The steel floor tray of a small towed machine has an upright flange across its rear and an axle lug at each side. The flange stops short of the lugs, and this part ties them together.

1. Datum: x from the lug's inner face toward mid-machine, z up from the tray's underside.
2. The flange is 2.5 mm thick, square to the lug, and begins at x = 8.5. Its flat front face runs from z = 6.5 to 27.
3. Behind the tray's edge the lug, also 2.5 mm, begins at z = 10.
4. A hard pull on the handle brings up to 392 N of vertical load across each gap.
5. The tray is painted afterwards and used outdoors.
6. Needed: 4,000 a year, for left and right alike.

The part only has to carry shear over an 8.5 mm gap, so a flat plate does it: 26 mm long, 16 mm high and 4 mm thick. It butts against the lug and laps the flange's front face by 17.5 mm, which leaves room for weld along its edges.

At the lug, 392 N x 8.5 mm over a section modulus of 171 mm³ gives 20 MPa. Strength would allow thinner plate, but 4 mm gives a 3 mm fillet a full edge to sit on.

I choose S355, which welds well to a steel tray, and cut it by laser with no bend. The 16 mm height fits the flat part of the flange, clear of the bend below. The two free corners are rounded to 3 mm. The plate is symmetrical, so one piece serves both sides.

The part in CadQuery (millimetres):

```python
"""Gusset. Laps the rear flange, and butts against the lug at x = 0.

Drawn flat: y is the height, with y = 0 at the brief's z = 19, and z is the thickness.
"""

import cadquery as cq

GUSSET = (26, 16)
KEEL_T = 4

length, height = GUSSET
gusset = (
    cq.Workplane("XY")
    .box(length, height, KEEL_T, centered=(False, True, True))
    .edges("|Z and >X")
    .fillet(3)
)

result = gusset
```
